The servo board on the end of an exoskeleton's hip drive needs protection from hands, clothing and damp cleaning cloths. Heights count from the end face of the drive's round housing, 110 mm across. An end shield 103 mm across and 4 mm thick stands on that face, with M3 threads 4 mm deep at 0°, 90° and 180° on a radius of 47 mm. The board reaches a radius of 40 mm, or 46 mm at two corners beside the cables. Its screw heads, up to 40 mm from the axis, end at a height of 22.8 mm. Two 6.6 mm cables with plugs leave at 270°, their centres about 15.8 mm up and 8.75 mm each side of the centre line, where the housing's foot ends 58 mm from the axis. The cables must not wander sideways. 100 are needed a year.

At 100 a year a mould doesn't pay, so the cover is sintered from PA12 and painted. That also allows deep screw wells and a hollow snout in one piece.

The dome is 110 mm across, as wide as the housing, with 2.5 mm walls. Inside it is 26.5 mm high in the middle, and slopes to clear the screw heads by about 0.6 mm. Three bosses of 11.6 mm on the 47 mm radius pass the board's edge with 1.2 mm to spare. Their screw seats lie 9 mm up, so an M3 × 8 clamps 5 mm of nylon and has 3 mm of thread in the shield.

The snout is 38 mm wide and ends 70 mm from the axis, 12 mm past the housing's foot. Its 8 mm end wall has two slots, 6.8 mm wide and open toward the housing. The cover therefore drops over cables that are already plugged in, and the slots keep them in place.

The model, in CadQuery:

```python
"""End cover 25. Round cover with a snout that guides both trunk cables. The housing's end face lies at z = 29."""

import math
import cadquery as cq

WALL = 2.5
CLEARANCE = {3: 3.4}
CAP_HEAD = {3: 5.5}
RADIUS, LUG = 55, 58    # CSG-25, RB6013
MOTOR_LENGTH = 29
SHIELD_Z = 33
BOARD_Z = 48.5
COVER_HOLES, COVER_SEAT = [(-47, 0), (47, 0), (0, 47)], 38
COVER_CROWN = 58
TRUNK_PLUGS = (-8.75, 8.75)
TRUNK_D = 6.6


def rounding(before, corner, after, radius):
    """Start, middle and end of the arc at a corner (u, v)."""
    a, b, c = (cq.Vector(*point) for point in (before, corner, after))
    into, out = (b - a).normalized(), (c - b).normalized()
    turn = into.getAngle(out)
    leg = radius * math.tan(turn / 2)
    middle = b + (out - into).normalized() * (radius / math.cos(turn / 2) - radius)
    return [(v.x, v.y) for v in (b - into * leg, middle, b + out * leg)]


def dome(radius, inset):
    base, crown = MOTOR_LENGTH - inset, COVER_CROWN - inset
    rim, shoulder = (radius - inset, base), (radius - inset, crown - 5)
    edge, centre = (22, crown), (0, crown)
    start, middle, end = rounding(rim, shoulder, edge, 13 - inset)
    top_start, top_middle, top_end = rounding(shoulder, edge, centre, 200)
    return (
        cq.Workplane("XZ")
        .moveTo(0, base)
        .lineTo(*rim)
        .lineTo(*start)
        .threePointArc(middle, end)
        .lineTo(*top_start)
        .threePointArc(top_middle, top_end)
        .lineTo(*centre)
        .close()
        .revolve(360, (0, 0, 0), (0, 1, 0))
    )


def block(x0, x1, y0, y1, z0, z1, radius):
    """A box with its edges along y rounded."""
    return (
        cq.Workplane("XY")
        .box(x1 - x0, y1 - y0, z1 - z0, centered=False)
        .edges("|Y")
        .fillet(radius)
        .translate((x0, y0, z0))
    )


def trunk_slot(x, low, high):
    half = TRUNK_D / 2 + 0.1
    return block(x - half, x + half, -LUG - 12, -LUG, low, high, TRUNK_D / 2)


cover = (
    dome(RADIUS, 0)
    .union(block(-19, 19, -LUG - 12, -30, MOTOR_LENGTH, BOARD_Z + 3, 5))
    .cut(dome(RADIUS, WALL))
    .cut(block(-16, 16, -LUG - 4, -29, MOTOR_LENGTH - 1, BOARD_Z + 0.5, 2))
)
for x in TRUNK_PLUGS:
    cover = cover.cut(trunk_slot(x, MOTOR_LENGTH - 4, BOARD_Z - 0.5))

bosses = (
    cq.Workplane("XY", origin=(0, 0, SHIELD_Z))
    .pushPoints(COVER_HOLES)
    .circle(5.8)
    .extrude(25)
    .intersect(dome(RADIUS, WALL / 2))
)

result = (
    cover.union(bosses)
    .copyWorkplane(cq.Workplane("XY", origin=(0, 0, COVER_CROWN)))
    .pushPoints(COVER_HOLES)
    .cboreHole(CLEARANCE[3], CAP_HEAD[3] + 1, COVER_CROWN - COVER_SEAT, depth=COVER_CROWN - SHIELD_Z)
)
```
